A servo opens the metering gate of a granule spreader through this part. Datum: the servo's axis, z up from the floor that the gate slides on, in mm.
- Gate: hard stainless plate 2 thick, with a sector of a 72-tooth gear, module 2, 20° pressure angle. Its axis is 92 away, and it may lift by 0.5.
- Servo: case above z 11, output pointing down: a plain shank 5.9 across to z 9.5, then a 25-tooth spline 5.9 across, ending at z 4.2, with an M3 thread in its end. Peak torque 2 N m, travel 162°.
- Room: a round chamber 48 across from z 0 to 6; above that, an opening 13 across.
- Fertiliser dust and wash water reach it.
- Annual quantity: 1,000.

The distance of 92 mm and the gate's 72 teeth leave 20 teeth of module 2. The tip circle is 44 mm, 2 mm clear of the chamber all round.

The teeth run from z 0.3 to 4, so the gate stays in mesh when it lifts. At 2 N m the tooth force is 2 / 0.020 = 100 N. On the 1.7 mm that always meshes this bends a tooth at roughly 90 MPa. Grit and rust are the real threat, so I use 420 stainless, hardened. Teeth 0.2 mm thinner than nominal leave play for dust.

A 12 mm hub passes the opening above and holds 5.5 mm of broached spline. Below it, an 8 mm recess hides the M3 screw's head and washer, which would otherwise scrape the floor. The blank is turned and parted from bar, then the teeth are hobbed.

CAD program (CadQuery, mm):

```python
"""Gate pinion."""

from math import acos, cos, degrees, pi, radians, sin, tan
import cadquery as cq

GEAR_M = 2
PINION_TEETH = 20
PINION_FACES, PINION_TOP, PINION_HUB_D, PINION_RECESS, SPLINE_D = (0.3, 4), 9.5, 12, 8, 5.9
BACKLASH = 0.2
SPLINE_PLAY = 0.04


def polar(r, angle):
    return r * cos(radians(angle)), r * sin(radians(angle))


def flank(teeth):
    """One flank of a 20 degree involute tooth, from root to tip, as (radius, angle from the tooth's middle)."""
    pitch = GEAR_M * teeth / 2
    base, root, tip = pitch * cos(radians(20)), pitch - 1.25 * GEAR_M, pitch + GEAR_M

    def involute(r):
        return tan(acos(base / r)) - acos(base / r)

    start = max(base, root)
    radii = [start + (tip - start) * k / 5 for k in range(6)]
    points = [(r, degrees((pi * GEAR_M / 2 - BACKLASH) / (2 * pitch) + involute(pitch) - involute(r))) for r in radii]
    return [(root, points[0][1]), *points] if root < base else points


def toothed(teeth, middles):
    """The outline of the teeth that stand at these angles."""
    side = flank(teeth)
    return [polar(r, middle + a) for middle in middles for r, a in [*((r, -a) for r, a in side), *reversed(side)]]


def spline(d):
    """25-tooth servo spline."""
    return [polar(d / 2 - 0.25 * (k % 2), 360 * k / 50) for k in range(50)]


gear = (
    cq.Workplane("XY", origin=(0, 0, PINION_FACES[0]))
    .polyline(toothed(PINION_TEETH, [360 * k / PINION_TEETH for k in range(PINION_TEETH)]))
    .close()
    .circle(PINION_RECESS / 2)
    .extrude(PINION_FACES[1] - PINION_FACES[0])
)
hub = (
    cq.Workplane("XY", origin=(0, 0, PINION_FACES[1]))
    .circle(PINION_HUB_D / 2)
    .polyline(spline(SPLINE_D + SPLINE_PLAY))
    .close()
    .extrude(PINION_TOP - PINION_FACES[1])
)
pinion = gear.union(hub)

result = pinion
```
